Current enters an oil-filled capacitor through this terminal. Datum: the face on which the cable lugs rest; heights are upward.

- Above: M5 ring lugs, lock washer and nut, 6.4 mm in all, tightened to 1.7 N m at most.
- The ceramic bushing's top is at -2.5 mm. It has a hexagonal pocket, 10.2 mm across flats, with its floor at -4 mm and an 8.6 mm O-ring groove in that floor. The bore below is 5.5 mm.
- The part must clamp the whole ceramic stack for good, against a washer with a 5.3 mm hole and an outside diameter of 10 mm, whose lower face is at -30.7 mm.
- A 3 mm copper pin is soldered in from below, 20 mm deep. It can pull with 520 N.
- 20 A, for long periods 27 A; no oil may pass.
- 36,000 a year.

One piece has to be a screw, a key, a rivet and a socket. Brass C260 conducts, solders and is ductile enough to rivet. Cold heading forms thread end, hexagon and shank with little waste; the thread is rolled, the shank drilled and the whole tinned.

The hexagon is 10 mm across flats and 4 mm high. Its lower 1.5 mm sits in the pocket and takes the nut's torque, and its underside covers the O-ring groove. Above it are a 1 mm thread relief and an M5 thread, 13 mm in all, ample for the lugs.

The 5 mm shank is hollow at its end, so it can be riveted over the washer without a heavy blow on the ceramic. The head is 7.5 mm across. The same 3.1 mm bore, 22 mm deep, takes the pin. It stops 5.7 mm below the hexagon, so no oil can pass through. The hollow section, 12 mm², carries 1.7 A/mm² at 20 A and 43 MPa at 520 N.

CAD program (FreeCAD, mm):

```python
"""Stud. Riveted; before riveting, with a hollow tail of the given length."""

import math

import FreeCAD as App
import Part
from FreeCAD import Vector

CAN_T = 0.6
BUSHING_H = 17.5
COLLAR_H = 7.5
SEAL_T = 1.6
STUD_D, THREAD_L, NECK_D, NECK_L = 5, 13, 4.48, 1
HEX_AF, HEX_H, HEX_SUNK = 10, 4, 1.5
RIVET_D, RIVET_H, RIVET_BORE, RIVET_DEPTH = 7.5, 1, 3.1, 22  # tubular; its head clamps only ceramic and carries no current
TAIL_LEAD, TAIL_TAPER = 0.8, 0.3  # leads the shank through the O-ring
RIVET_WASHER_T = 1
SEAT_Z = SEAL_T + BUSHING_H + HEX_H - HEX_SUNK  # the lugs' seat, above the lid
GRIP = SEAT_Z + CAN_T + COLLAR_H + RIVET_WASHER_T  # from the seat to the rivet head
tail = 0

thread = Part.makeCylinder(STUD_D / 2, THREAD_L - NECK_L, Vector(0, 0, NECK_L))
thread = thread.makeChamfer(0.5, [e for e in thread.Edges if e.CenterOfMass.z > THREAD_L - 0.01])
neck = Part.makeCylinder(NECK_D / 2, NECK_L)

hex_r = HEX_AF / 2 / math.cos(math.radians(30))
corners = [
    Vector(hex_r * math.cos(math.radians(a)), hex_r * math.sin(math.radians(a)), 0)
    for a in range(0, 360, 60)
]
hexagon = Part.Face(Part.makePolygon(corners + corners[:1])).extrude(Vector(0, 0, -HEX_H))

if tail:
    shank_l = GRIP + tail - TAIL_LEAD
    shank = Part.makeCylinder(STUD_D / 2, shank_l, Vector(0, 0, -shank_l))
    end = Part.makeCone(STUD_D / 2 - TAIL_TAPER, STUD_D / 2, TAIL_LEAD, Vector(0, 0, -GRIP - tail))
else:
    shank = Part.makeCylinder(STUD_D / 2, GRIP, Vector(0, 0, -GRIP))
    end = Part.makeCylinder(RIVET_D / 2, RIVET_H, Vector(0, 0, -GRIP - RIVET_H))
    end = end.makeFillet(0.5, [e for e in end.Edges if e.CenterOfMass.z < -GRIP - RIVET_H + 0.01])

stud = thread.multiFuse([neck, hexagon, shank, end]).removeSplitter()
bore = Part.makeCylinder(RIVET_BORE / 2, RIVET_DEPTH + tail, Vector(0, 0, -RIVET_H - GRIP - tail))

result = stud.cut(bore)
Part.show(result)
```
